- Bright accent along the top edge of a robot's sloping face.
- Datum: middle of the face's lower edge; u to the right, v up the slope.
- The face is flat, 308 mm wide and 212 mm high.
- Keep clear of the screen window, which ends at v 174, and of four microphone holes of 2 mm at u ±18 and ±54, v 189.
- One M4 thread behind the face at (105, 197).
- Trim on the right cheek begins at u 155.
- Only light touches and cleaning; indoors.
- 60 a year.

The free band above the microphones is narrow, so the accent is a slim flat plate, 159 mm long. It is laser-cut from 2 mm brushed 5052-H32 and anodised.

Over the microphones it is only 12 mm high, from v 201 to 213. To the right of them it drops to v 186 and makes room for the screw. The sloping step passes the last microphone hole by about 7 mm. The plate ends at u 134, well short of the cheek's trim. Its top stands 1 mm past the face's edge.

A short slit, 2 mm wide, marks the step and leaves about 4 mm of metal at either end.

One screw holds the plate, so only friction keeps it from turning. The far end is 130 mm away, and a firm push there could shift it. That suits an accent that nobody grips; a strip of tape under the far end would cure it.

The model, in build123d:

```python
"""Head top plate, drawn in place on the robot's sloping face.

The origin is on the floor, 960 below the brief's datum and 42 in front of it; x runs to the right, y to the rear and z up.
The plane FACE lies at the brief's datum, and the outline is given in its u and v.
"""

import math
from bisect import bisect
from collections import namedtuple
from itertools import combinations, pairwise
from build123d import *

SKIN = 2  # painted covers and bright plates
SEAM = 2  # slits in the bright plates, one thickness wide
SLIVER_W, SLIVERS = 6, {"Short sliver": 36, "Long sliver": 66}
CLEAR = {3: 3.4, 4: 4.5, 5: 5.5, 6: 6.6, 8: 9}  # clearance holes, ISO 273
FACE_SLOPE = 40
FACE_FOOT = (42, 960)


def sin(degrees):
    return math.sin(math.radians(degrees))


def cos(degrees):
    return math.cos(math.radians(degrees))


def tan(degrees):
    return math.tan(math.radians(degrees))


def on(plane, *points):
    return [plane.location * Pos(*point) for point in points]


FACE = Plane((0, *FACE_FOOT), (1, 0, 0), (0, -sin(FACE_SLOPE), cos(FACE_SLOPE)))
Plate = namedtuple("Plate", "walls creases outline screws seams slivers", defaults=((), ()))
BRIGHT_FACE = FACE.offset(SKIN)
HEAD_TOP_PLATE = Plate(
    [BRIGHT_FACE], [],
    [(-25, 213), (-13, 201), (53, 201), (68, 186), (116, 186), (134, 205), (134, 213)],
    [(105, 197)], seams=[[(59, 202), (64, 208)]])


def wall_at(plate, u):
    return plate.walls[bisect(plate.creases, u)]


def screws_of(*plates):
    return [on(wall_at(plate, u), (u, v))[0] for plate in plates for u, v in plate.screws]


def notch_at(plate, point):
    """Where a sliver lies in the developed plate: on the nearest edge, with its y into the plate."""
    edges = [Edge.make_line(a, b) for a, b in pairwise([*plate.outline, plate.outline[0]])]
    edge = min(edges, key=lambda e: e.distance_to(point))
    way = edge % 0
    return Location(edge.closest_points(Vector(point))[0], (0, 0, math.degrees(math.atan2(way.Y, way.X))))


def polygon(points):
    with BuildSketch() as sketch:
        Polygon(*[(p.X, p.Y) if isinstance(p, Vector) else p for p in points], align=None)
    return sketch.sketch


def oblong(u0, u1, v0, v1):
    return polygon([(u0, v0), (u1, v0), (u1, v1), (u0, v1)])


def symmetric(half):
    """An outline from its right half."""
    return polygon([*half, *[(-u, v) for u, v in reversed(half)]])


def slits(lines, width):
    with BuildSketch() as sketch:
        for line in lines:
            for a, b in pairwise(line):
                SlotCenterPoint(((a[0] + b[0]) / 2, (a[1] + b[1]) / 2), b, width)
    return sketch.sketch


def drill(diameter, places, depth=7):
    with Locations(*places):
        Cylinder(diameter / 2, 2 * depth, mode=Mode.SUBTRACT)


Wall = namedtuple("Wall", "plane sketch parent", defaults=(None,))


class Bend:
    """The bend between two walls, with an inside radius of one thickness."""

    def __init__(self, walls, child, thickness):
        self.walls = [next(k for k, w in enumerate(walls) if w.plane is walls[child].parent), child]
        first, second = (walls[k].plane for k in self.walls)
        self.angle = first.z_dir.get_angle(second.z_dir)
        self.way = first.z_dir.cross(second.z_dir).normalized()
        self.frame = {k: Plane(first.intersect(second).position, self.way, walls[k].plane.z_dir) for k in self.walls}
        drawn = {k: self.frame[k].to_local_coords(walls[k].plane * walls[k].sketch) for k in self.walls}
        self.side = {k: math.copysign(1, sum(v.Y for v in drawn[child].vertices())) * (1 if k == child else -1) for k in self.walls}
        self.edge = {k: sorted(v.X for v in drawn[k].vertices() if abs(v.Y) < 0.01) for k in self.walls}
        self.span = [max(e[0] for e in self.edge.values()), min(e[-1] for e in self.edge.values())]
        self.ends, self.thickness = list(self.span), thickness
        self.radius = -2 * thickness if self.side[child] * self.frame[child].y_dir.dot(first.z_dir) < 0 else thickness
        self.setback = abs(self.radius) * tan(self.angle / 2)

    def tangent(self, wall):
        return Axis(self.frame[wall].from_local_coords((0, self.side[wall] * self.setback)), self.way)

    def room(self, wall):
        """What the bend and its reliefs take out of a wall."""
        t, notch = self.thickness, self.setback + self.thickness / 2
        zones = [(self.span[0] - t, self.span[1] + t, self.setback)]
        for end, edge, way in zip(self.ends, (self.edge[wall][0], self.edge[wall][-1]), (-1, 1)):
            if way * (edge - end) > 0.01:
                zones.append((end, (edge if abs(edge - end) < 4 * t else end) + way * t, notch))
        return [Solid.extrude((self.frame[wall].offset(1) * oblong(a, b, 0, deep * self.side[wall])).face(), -(t + 2) * self.frame[wall].z_dir) for a, b, deep in zones]

    def sectors(self, flats):
        """The bend itself, wherever both walls reach it."""
        reach = []
        for k in self.walls:
            rims = [[self.frame[k].to_local_coords(Vector(v)) for v in f.vertices()] for f in flats[k].faces()]
            reach.append([(min(p.X for p in rim), max(p.X for p in rim)) for rim in rims if all(abs(p.Y - self.side[k] * self.setback) < 1e-4 for p in rim)])
        frame, v = self.frame[self.walls[0]], self.side[self.walls[0]] * self.setback
        runs = [(max(a[0], b[0], self.ends[0]), min(a[1], b[1], self.ends[1])) for a in reach[0] for b in reach[1]]
        axis = Axis(frame.from_local_coords((0, v, self.radius)), self.way)
        sections = [Face(Wire.make_polygon([frame.from_local_coords(p) for p in ((a, v, 0), (b, v, 0), (b, v, -self.thickness), (a, v, -self.thickness))])) for a, b in runs if b - a > 0.5]
        return [revolve(section, axis, self.angle, mode=Mode.PRIVATE) for section in sections]


def fold(thickness, *walls):
    """Adds a bent sheet: its walls, the bends between them, and reliefs where a bend ends in the sheet or meets another."""
    bends = [Bend(walls, k, thickness) for k in range(1, len(walls))]
    for pair in combinations(bends, 2):
        for k in set(pair[0].walls) & set(pair[1].walls):
            corner = pair[0].tangent(k).intersect(pair[1].tangent(k))
            if isinstance(corner, Vector):
                at = [bend.frame[k].to_local_coords(corner).X for bend in pair]
                if all(min(abs(s - end) for end in bend.span) < 5 * thickness for bend, s in zip(pair, at)):
                    for bend, s in zip(pair, at):
                        low = s < sum(bend.span) / 2
                        bend.ends = [max(bend.ends[0], s + thickness / 2), bend.ends[1]] if low else [bend.ends[0], min(bend.ends[1], s - thickness / 2)]
    flats = []
    for k, wall in enumerate(walls):
        flat = extrude(wall.plane * wall.sketch, thickness, dir=-wall.plane.z_dir, mode=Mode.PRIVATE)
        flats.append(flat - [zone for bend in bends if k in bend.walls for zone in bend.room(k)] if bends else flat)
    add([*flats, *[sector for bend in bends for sector in bend.sectors(flats)]])


def sliver_outline(length, more=0):
    return symmetric([(length / 2 + 3 * more, -2 * more), (length / 2 - SLIVER_W + more / 2, SLIVER_W + more / 2)])


def bright_plate(plate, *extra_walls):
    with BuildSketch() as blank:
        add(polygon(plate.outline))
        if plate.seams:
            add(slits(plate.seams, SEAM), mode=Mode.SUBTRACT)
        for name, point in plate.slivers:
            add(notch_at(plate, point) * sliver_outline(SLIVERS[name], 0.5), mode=Mode.SUBTRACT)
    bounds = [-500, *plate.creases, 500]
    parents = [None, *plate.walls]
    with BuildPart() as part:
        fold(SKIN, *[Wall(wall, blank.sketch & oblong(a, b, -100, 1000), parent) for wall, parent, (a, b) in zip(plate.walls, parents, pairwise(bounds))], *extra_walls)
        drill(CLEAR[4], screws_of(plate), SKIN + 1)
    return part.part


result = bright_plate(HEAD_TOP_PLATE)
```
